Two robot arms share one pair of rails, and if the controller fails a urethane buffer must keep them apart. This part carries the buffer (25 mm across, 20 long, with an M6 stud of 7.5 mm) out from the edge of one arm's 12 mm aluminium carriage plate, toward the edge of the other's. The first plate's edge is tapped M6 for it, 14 mm deep, at the middle of its thickness. In normal work the two edges come as close as 71 mm without touching the buffer; with the buffer pressed in by 13 mm they must still be 40 mm apart. A stalled drive pushes with up to 969 N. It must come off with hand tools. Output is 600 robots a year.

Both limits together allow a length between 33 and 51 mm. At 45 mm the buffer's tip stands 65 mm out: 6 mm short of normal work, and 52 mm between the edges when it is pressed.

The 10 mm diameter lets the whole shoulder seat on the 12 mm plate edge, so a push goes through the shoulder and not through the M6 stud. The stud is 12 mm long, with a relief of 4.6 mm behind its thread. The far end is tapped M6, 12 mm deep, for the buffer.

Flats would need milling; a 3.2 mm cross hole for a tommy bar is one drilling. It is the weakest section that a push goes through, 47 mm², and 969 N gives 21 MPa there. C45 bar, turned and blackened, has ample reserve.

The model, in CadQuery:

```python
"""Buffer rod."""

import cadquery as cq

PITCH = {3: 0.5, 4: 0.7, 5: 0.8, 6: 1, 8: 1.25, 10: 1.5}
BUMPER_THREAD = (6, 12)
BUFFER_STUD = (6, 12, 4.6)
RELIEF = 2

BUFFER_D = 10
BUFFER_L = 45
TOMMY_HOLE = 3.2


def stud(m, length, neck):
    """The profile of a threaded end under z = 0, with its chamfer and relief."""
    tip = min(0.1 * m, 1)
    return [
        (0, -length),
        (m / 2 - tip, -length),
        (m / 2, tip - length),
        (m / 2, -RELIEF),
        (neck / 2, -RELIEF),
        (neck / 2, 0),
    ]


length = BUFFER_L

rod = (
    cq.Workplane("XZ")
    .polyline(
        stud(*BUFFER_STUD)
        + [
            (BUFFER_D / 2, 0),
            (BUFFER_D / 2, length - 0.5),
            (BUFFER_D / 2 - 0.5, length),
            (0, length),
        ]
    )
    .close()
    .revolve(360, (0, 0, 0), (0, 1, 0))
)

# a blind thread has its core drilled on by 2.5 pitches
m, depth = BUMPER_THREAD
rod = (
    rod.faces(">Z")
    .workplane(origin=(0, 0, length))
    .hole(round(m - PITCH[m], 1), depth + 2.5 * PITCH[m])
    .faces(">Z")
    .workplane(origin=(0, 0, length))
    .hole(m, depth)
)

tommy_hole = (
    cq.Workplane("XZ", origin=(0, 0, 5))
    .circle(TOMMY_HOLE / 2)
    .extrude(BUFFER_D, both=True)
)

result = rod.cut(tommy_hole)
```
